A robot arm is plugged into a helicopter's mounting plate and must come out again for service. This part joins the two. Positions run forward along the arm's axis from the rear end of its base.

- Arm base: a hollow cylinder, 119.96 mm outside, 103.5 mm long, with a 110 mm bore at the rear. At 10 mm it takes six M4 screws from outside, every 60° from 0°, and two 6 mm dowels at 90° and 270°.
- Mounting plate: from 42 to 47 mm, with a hole of 128.4 mm and eight M5 screws from behind, on a 142 mm circle, the first at 22.5°.
- A flat lid, 128 mm across, closes the rear at −28 mm with four M3 screws on a 121 mm circle, the first at 45°. It carries a connector that reaches 12 mm inside.
- Loads: 176 Nm of twist and about 190 Nm of bending.

Five a year.

Everything here is round, so I turn it from thick 6061 tube as a sleeve with a flange.

The sleeve is 128 mm outside and passes through the plate. The arm slides into its 120 mm bore until it meets a 3 mm ledge, and is guided over 72 mm, which takes the bending. Behind the ledge the bore is 114 mm, which leaves room for the connector and a 7 mm wall for the lid's threads.

The flange, 152 mm across and 8 mm thick, lies on the front of the plate and is tapped for the eight screws. 190 Nm pulls the worst of them with 4 × 190 / (8 × 0.142), or about 670 N.

Twist goes through the dowels and not the M4 screws, whose holes have clearance. Each dowel takes about 1.4 kN, or 59 MPa in the 4 mm wall. The screws are reached from outside and the dowels pushed out from inside, so the arm comes out without touching the plate.

The model, in FreeCAD:

```python
"""Arm adapter."""

import math
import FreeCAD as App
import Part
from FreeCAD import Vector

PITCH = {2: 0.4, 3: 0.5, 4: 0.7, 5: 0.8, 6: 1.0, 8: 1.25, 10: 1.5}
CORE = {2: 1.6, 3: 2.5, 4: 3.3, 5: 4.2, 6: 5.0, 8: 6.8, 10: 8.5}
CLEAR = {2: 2.4, 3: 3.4, 4: 4.5, 5: 5.5, 6: 6.6, 8: 8.4, 10: 10.2}
LEAD = 0.4  # lead-in chamfer
ARM_R = 60
BASE_SCREWS = 6
BASE_SCREW_Z = 10
BASE_DOWEL = 6  # two of them take the arm's twist from its base into the adapter
ADAPTER_R, ADAPTER_FLANGE_R, ADAPTER_BOLT_R, ADAPTER_BOLTS = 64, 76, 71, 8
ADAPTER_FLOOR, ADAPTER_SEAT, ADAPTER_FLANGE, ADAPTER_LENGTH = 28, 47, 8, 72
ADAPTER_BORE, LID_SCREW_R = 57, 60.5
Z = Vector(0, 0, 1)


def sin(degrees):
    return math.sin(math.radians(degrees))


def cos(degrees):
    return math.cos(math.radians(degrees))


def tan(degrees):
    return math.tan(math.radians(degrees))


def circle_of(r, count, start=0):
    return [(r * cos(start + 360 * k / count), r * sin(start + 360 * k / count)) for k in range(count)]


def half_section(points):
    """Half section of a round piece from (radius, z); a third number chamfers that corner."""
    corners = []
    for before, here, after in zip(points[-1:] + points[:-1], points, points[1:] + points[:1]):
        p = Vector(here[0], 0, here[1])
        if len(here) > 2:
            for q in (before, after):
                corners.append(p + (Vector(q[0], 0, q[1]) - p).normalize() * here[2])
        else:
            corners.append(p)
    return Part.Face(Part.makePolygon(corners + corners[:1]))


def down(points, z):
    """Mouths of holes that run down from height z."""
    return [(Vector(x, y, z), -Z) for x, y in points]


def up(points, z):
    return [(Vector(x, y, z), Z) for x, y in points]


def inward(r, count, z, start=0):
    return [(Vector(x, y, z), Vector(-x, -y, 0)) for x, y in circle_of(r, count, start)]


def drill(mouths, d, depth):
    return [Part.makeCylinder(d / 2, depth, at, way) for at, way in mouths]


def tap(mouths, d, depth):
    """A blind thread, with its tap drill three pitches deeper."""
    core, end = CORE[d] / 2, depth + 3 * PITCH[d]
    hollows = []
    for at, way in mouths:
        thread = Part.makeCylinder(d / 2, depth, at, way)
        bore = Part.makeCylinder(core, end, at, way)
        tip = Part.makeCone(core, 0, core * tan(20), at + way * end, way)
        hollows.append(thread.fuse(bore).fuse(tip))
    return hollows


top = ADAPTER_SEAT + ADAPTER_FLANGE
cup = half_section([(ADAPTER_BORE, -ADAPTER_FLOOR), (ADAPTER_R, -ADAPTER_FLOOR, LEAD), (ADAPTER_R, ADAPTER_SEAT), (ADAPTER_FLANGE_R, ADAPTER_SEAT, LEAD),
                    (ADAPTER_FLANGE_R, top, 1), (ADAPTER_R, top), (ADAPTER_R, ADAPTER_LENGTH, 1), (ARM_R, ADAPTER_LENGTH, 1), (ARM_R, 0), (ADAPTER_BORE, 0)])
cup = cup.revolve(Vector(0, 0, 0), Z, 360)
cup = cup.cut(drill(down(circle_of(ADAPTER_BOLT_R, ADAPTER_BOLTS, 180 / ADAPTER_BOLTS), top), 5, ADAPTER_FLANGE))
cup = cup.cut(drill(inward(ADAPTER_R, BASE_SCREWS, BASE_SCREW_Z), CLEAR[4], ADAPTER_R - ARM_R + 1))
cup = cup.cut(drill(inward(ADAPTER_R, 2, BASE_SCREW_Z, 90), BASE_DOWEL, ADAPTER_R - ARM_R + 1))
cup = cup.cut(tap(up(circle_of(LID_SCREW_R, 4, 45), -ADAPTER_FLOOR), 3, 8))

result = cup
Part.show(result)
```
